Design the piece that mounts a servomotor on the back of a robot's cycloidal reducer and closes the reducer's grease room. The reducer case is 255 mm across; its rear face, the datum, has a 210 mm centring lip 4 mm high and eight M8 threads on a 239 mm circle. An O-ring in that face, 215 mm inside and 3 mm thick, lies between lip and threads. Within the lip the reducer's carrier, 200 mm across, turns and also stands 4 mm out.

The motor's flange is 180 mm square with its corners rounded to 222 mm. It has a 114.3 mm spigot 4 mm long and four 12 mm screws on a 200 mm circle. Its shaft, which has its own seal, reaches 70 mm from the flange, and the tip must lie 41 mm inside the datum. Peak motor torque is 62 N m. Grease is renewed with the motor in place, through an M6 nipple and an M10x1 plug, and must not leak. Three go into each robot, 1,200 a year.

Shaft length fixes the height: 70 − 41 = 29 mm from the reducer to the motor's face. Everything that matters is round and concentric, so I turn it from a C45 ring and drill it in a jig. A 210 mm recess, 5 mm deep, fits over the reducer's lip and clears the turning carrier by 1 mm; a 114.3 mm bore takes the motor's spigot. Cut in one piece, they hold motor and reducer on one axis.

The rim is only 19 mm thick, and the 222 mm middle stands 10 mm higher. The eight M8 heads lie on the rim, clear of the motor. The raised middle gives room for blind M12 threads 15 mm deep; in the 14 mm left under the rim's level, their drill would break into the grease.

An O-ring groove 120 mm across and 1.55 mm deep seals the motor's face. On the other side, the flat face round the recess closes on the reducer's O-ring. The nipple and plug threads sit opposite each other at 98 mm radius, just outside the flat sides of the motor's flange. Blackening is enough indoors.

CAD program (CadQuery, mm):

```python
"""Motor plate."""

import cadquery as cq

LEAD_IN = 0.5

RIM_D, PLATE_RIM = 254, 19
CARRIER_D, PLATE_HIGH = 222, 29
CASE_PILOT = (210, 4)
PLATE_RECESS = CASE_PILOT[1] + 1
SPIGOT_D = 114.3
MOTOR_GROOVE = (120, 1.55)

PLATE_CIRCLE = 119.5
CLEARANCE = 9  # M8
SERVO_CIRCLE = 200
SERVO_THREAD = (12, 15)  # M12
SERVO_TAP_DRILL = (10.2, 15 + 3 * 1.75)
GREASE_R = 98  # beside the motor's flange
GREASE_INLET = 6  # for a nipple, DIN 71412 M6
GREASE_OUTLET = 10  # for a plug, DIN 906 M10x1

rim, carrier, pilot = RIM_D / 2, CARRIER_D / 2, CASE_PILOT[0] / 2
spigot, groove = SPIGOT_D / 2, MOTOR_GROOVE[0] / 2
groove_z = PLATE_HIGH - MOTOR_GROOVE[1]

# The half section, with its outer corners chamfered
MOTOR_PLATE = [
    (pilot + LEAD_IN, 0),
    (rim - LEAD_IN, 0),
    (rim, LEAD_IN),
    (rim, PLATE_RIM - LEAD_IN),
    (rim - LEAD_IN, PLATE_RIM),
    (carrier, PLATE_RIM),
    (carrier, PLATE_HIGH - LEAD_IN),
    (carrier - LEAD_IN, PLATE_HIGH),
    (groove + LEAD_IN, PLATE_HIGH),
    (groove, PLATE_HIGH - LEAD_IN),
    (groove, groove_z),
    (spigot + LEAD_IN, groove_z),
    (spigot, groove_z - LEAD_IN),
    (spigot, PLATE_RECESS + LEAD_IN),
    (spigot + LEAD_IN, PLATE_RECESS),
    (pilot, PLATE_RECESS),
    (pilot, LEAD_IN),
]

plate = cq.Workplane("XZ").polyline(MOTOR_PLATE).close().revolve(360, (0, 0), (0, 1))

# Clearance holes for the reducer's screws
plate = (
    plate.faces(">Z").workplane(origin=(0, 0, 0))
    .polarArray(PLATE_CIRCLE, 22.5, 360, 8)
    .hole(CLEARANCE)
)

# Tapped holes for the motor
for d, depth in (SERVO_THREAD, SERVO_TAP_DRILL):
    plate = (
        plate.faces(">Z").workplane(origin=(0, 0, 0))
        .polarArray(SERVO_CIRCLE / 2, 45, 360, 4)
        .hole(d, depth)
    )

# Grease ports
for y, d in ((GREASE_R, GREASE_INLET), (-GREASE_R, GREASE_OUTLET)):
    plate = plate.faces(">Z").workplane(origin=(0, 0, 0)).pushPoints([(0, y)]).hole(d)

result = plate
```
